Under the top plate of a loader's gripping head, two of these parts close the block's left and right sides and help the plate resist bending. The plate is aluminium, 400 mm wide along this side, with corners of 16.35 mm radius; front and back walls 6.35 mm thick lie flush with its edges and end 54 mm short of this side, where they are 37 mm high. A rail crosses under this side, its top 78 mm below the plate. Up to two sensor leads come out at mid-width, 27 and 35 mm below the plate. A third of a 100 kg board hangs 900 mm out at each end of the head, which gives 294 N m to share, and every kilogram rides on the lift. The yearly need is 80.

Low weight and a weld to an aluminium plate point to aluminium. 5052-H32 bends without cracking and welds well. The cheek is laser-cut from 6.35 mm sheet, the walls' thickness, so the butt joints line up.

Both ends are bent round to reach back 54 mm and meet the front and back walls. The joints then lie on flat faces, away from the corners. An inside radius of 10 mm gives 16.35 outside, the same as the plate's corners, so one weld runs round the edge.

The cheek is 76 mm high, which clears the rail below by 2 mm. If two of them carried all 294 N m without the plate, each would see 147,000 / 5,460 = 27 MPa at its weakest section, through the slot. This slot of 70 x 36 mm in the middle passes the leads. It is centred 38 mm down, at mid-height, which leaves 20 mm of metal above and below it.

The model, in OpenSCAD:

```openscad
// Head cheek. A side of the head's block, its outer face on z = 0 and its height along y,
// with mid-height on y = 0; its ends are bent round the plate's corners to meet the front
// and back walls.

$fn = 96;

T6 = 6.35;
PROFILE = 40;
ARM_X = 260;
HEAD_PLATE_L = 700;
HEAD_PLATE_W = 400;
SKIRT_H = 76;  // the front and back walls are as high between the two arms that carry the grippers, and are notched over these
SKIRT_BEND = 10;
CHEEK_GAP = 16;
CHEEK_SLOT = [70, 36];

end = HEAD_PLATE_W / 2;  // outer face of the bent ends
reach = HEAD_PLATE_L / 2 - ARM_X - PROFILE / 2 - CHEEK_GAP;
eps = 0.01;

// A block up to the height top, its lower corners rounded by r about the bends' centres.
module bend_block(r, top) {
    bend = SKIRT_BEND + T6;
    x = end - bend;
    hull() {
        for (side = [-1, 1])
            translate([side * x, bend]) circle(r);
        translate([-x - r, bend]) square([2 * (x + r), top - bend]);
    }
}

// The section of the bent sheet.
module folded() {
    difference() {
        bend_block(SKIRT_BEND + T6, reach);
        bend_block(SKIRT_BEND, reach + eps);
    }
}

module slot(size) {
    hull()
        for (side = [-1, 1])
            translate([side * (size[0] - size[1]) / 2, 0]) circle(d = size[1]);
}

module cheek() {
    difference() {
        rotate([90, 0, 0])
            linear_extrude(SKIRT_H, center = true) folded();
        translate([0, 0, -eps])
            linear_extrude(T6 + 2 * eps) slot(CHEEK_SLOT);
    }
}

cheek();
```
